Design the fixed core of a drone's outrunner motor. Heights are from the mounting face. Below, it centres in a 30 mm recess 1.7 mm deep and is held by four M4 by 10 screws on a 45 mm circle, coming up through 3.5 mm of metal; the phase leads rise through a 12 mm hole 27 mm from the axis, midway between two of the screws. Two 12 × 24 × 6 mm ball bearings sit with their lower faces at 1.5 and 28.5 mm. The stator, with a 32 mm bore and 20 mm high, stands at 14.5 mm and is bonded on. Its coils and the turning bell come down to 11 mm outside a radius of 30. The propeller pulls the shaft up with 150 N, through the lower bearing's inner ring, and the stator's torque peaks at 5.7 N m. Spray drift gets in. The yearly need is 1,200.

Both bearing seats, the stator's seat and the pilot must share one axis, so the base is turned from 6061-T6, from both ends. The screw and lead holes follow in a jig, then it is anodised. A 10 µm film closes a bore by about 0.01 mm, so the bearing seats are turned to 24.00 mm, to finish at the size below.

The bearing seats are 23.99 mm, 0.01 tight. Between them the bore narrows to 21, which leaves a 1.5 mm shoulder for each bearing. The lower one is pressed in from below, so the propeller's pull pushes it against its shoulder and not out of its seat.

The hub is 32 mm outside, 4 mm thick round the bearings, and steps to 36 below the stator to set its height. Peak torque shears the bond with 5.7 / 0.016 = 356 N over 2,010 mm², or 0.2 MPa.

The flange is 74 mm across and 7 thick. It takes 6.5 mm of each screw and stays 4 mm under the coils and the bell.

The model, in CadQuery:

```python
"""Motor base."""

import math
import cadquery as cq

LEAD_IN = 0.5
PHASE_X = -27
PHASE_D = 12
BASE_D, BASE_T, SPIGOT_D, SPIGOT_H, MOTOR_PCD = 74, 7, 30, 1.5, 45
HUB_D, HUB_STEP_D, HUB_BORE = 32, 36, 21
BEARING_D = 24
BEARING_W = 6
BEARING_ZS = (1.5, 28.5)
BEARING_PRESS = 0.01
STATOR_Z = 14.5


def polar(r, angle):
    """The point r out along that angle."""
    return r * math.cos(math.radians(angle)), r * math.sin(math.radians(angle))


def ring_of(r, count, start=0):
    return [polar(r, start + k * 360 / count) for k in range(count)]


MOTOR_SCREWS = ring_of(MOTOR_PCD / 2, 4, 45)


def base_profile():
    seat, low, high = (BEARING_D - BEARING_PRESS) / 2, BEARING_ZS[0] + BEARING_W, BEARING_ZS[1]
    top, c = high + BEARING_W, LEAD_IN
    return [(seat + c, -SPIGOT_H), (SPIGOT_D / 2 - c, -SPIGOT_H), (SPIGOT_D / 2, c - SPIGOT_H), (SPIGOT_D / 2, 0), (BASE_D / 2 - c, 0), (BASE_D / 2, c), (BASE_D / 2, BASE_T - 1),
            (BASE_D / 2 - 1, BASE_T), (HUB_STEP_D / 2, BASE_T), (HUB_STEP_D / 2, STATOR_Z), (HUB_D / 2, STATOR_Z), (HUB_D / 2, top - c), (HUB_D / 2 - c, top),
            (seat + c, top), (seat, top - c), (seat, high), (HUB_BORE / 2, high), (HUB_BORE / 2, low), (seat, low), (seat, c - SPIGOT_H)]


result = (
    cq.Workplane("XZ")
    .polyline(base_profile())
    .close()
    .revolve(360, (0, 0, 0), (0, 1, 0))
    .copyWorkplane(cq.Workplane("XY", origin=(0, 0, BASE_T)))
    .pushPoints(MOTOR_SCREWS)
    .hole(4)
    .pushPoints([(PHASE_X, 0)])
    .hole(PHASE_D)
)
```
